Each of a small robot's four wheels is a plastic drum moulded round this core, which passes up to 2 N m to the axle, and a landing load of 2.0 kN that acts 4.5 mm inboard of the core. The axle, of stainless steel, ends in a hexagon 8 mm across flats with its corners turned to 9.2 mm; from the core's inboard face, where an 18 mm thrust washer runs, the full hexagon reaches 10.5 mm out, and the plastic hub and an outer cover set the core's other face at 12 mm. The wheel is pulled off by hand for service and runs in the wet; 800 cores a year.

Plastic on a hexagon would creep and round out, so the hexagon is cut in metal. I take 7075-T6 bar: turned, knurled outside, then broached right through, which a through hole allows.

The hole is 8.05 mm across flats, which lets the wheel slide off by hand with little backlash, but only while it stays free of corrosion. A bare core wouldn't stay so: in the wet the stainless axle makes the aluminium corrode, until the oxide fills the 0.025 mm of play a side and jams the wheel. So before it is moulded in, the core is anodised all over, 10 µm thick, which narrows the hole by only about 0.01 mm and leaves 0.02 mm a side; the hexagon gets waterproof grease each time the wheel goes on. A landing presses it with 24 MPa on 8 x 10.5 mm, and the load's 9.75 mm lever adds 6 x 2,000 x 9.75 / (8 x 10.5²) = 133 at the ends: about a third of the alloy's yield.

The outside is 18 mm, the washer's own diameter, so the washer's whole face is supported. It leaves 4.4 mm of wall at the hexagon's corners. On the plastic, 18 x 12 mm, the landing is 9 MPa plus 49 at the ends, which a drop test must prove. The 2 N m is 222 N at the rim, a shear of 0.33 MPa over the surface, which the knurl passes on without relying on adhesion.

CAD program (OpenSCAD, mm):

```openscad
// Wheel core.

$fn = 96;

HUB_IN = 106.5;
HUB_OUT = 118.5;
CORE_D = 18;
HEX_HOLE = 8.05;  // as broached; anodising all over, 10 um thick, then narrows it by about 0.01
eps = 0.01;

module hexagon(across) {
    circle(d = across / cos(30), $fn = 6);
}

difference() {
    cylinder(d = CORE_D, h = HUB_OUT - HUB_IN);  // knurled, drawn plain
    translate([0, 0, -eps])
        linear_extrude(HUB_OUT - HUB_IN + 2 * eps)
            hexagon(HEX_HOLE);
}
```
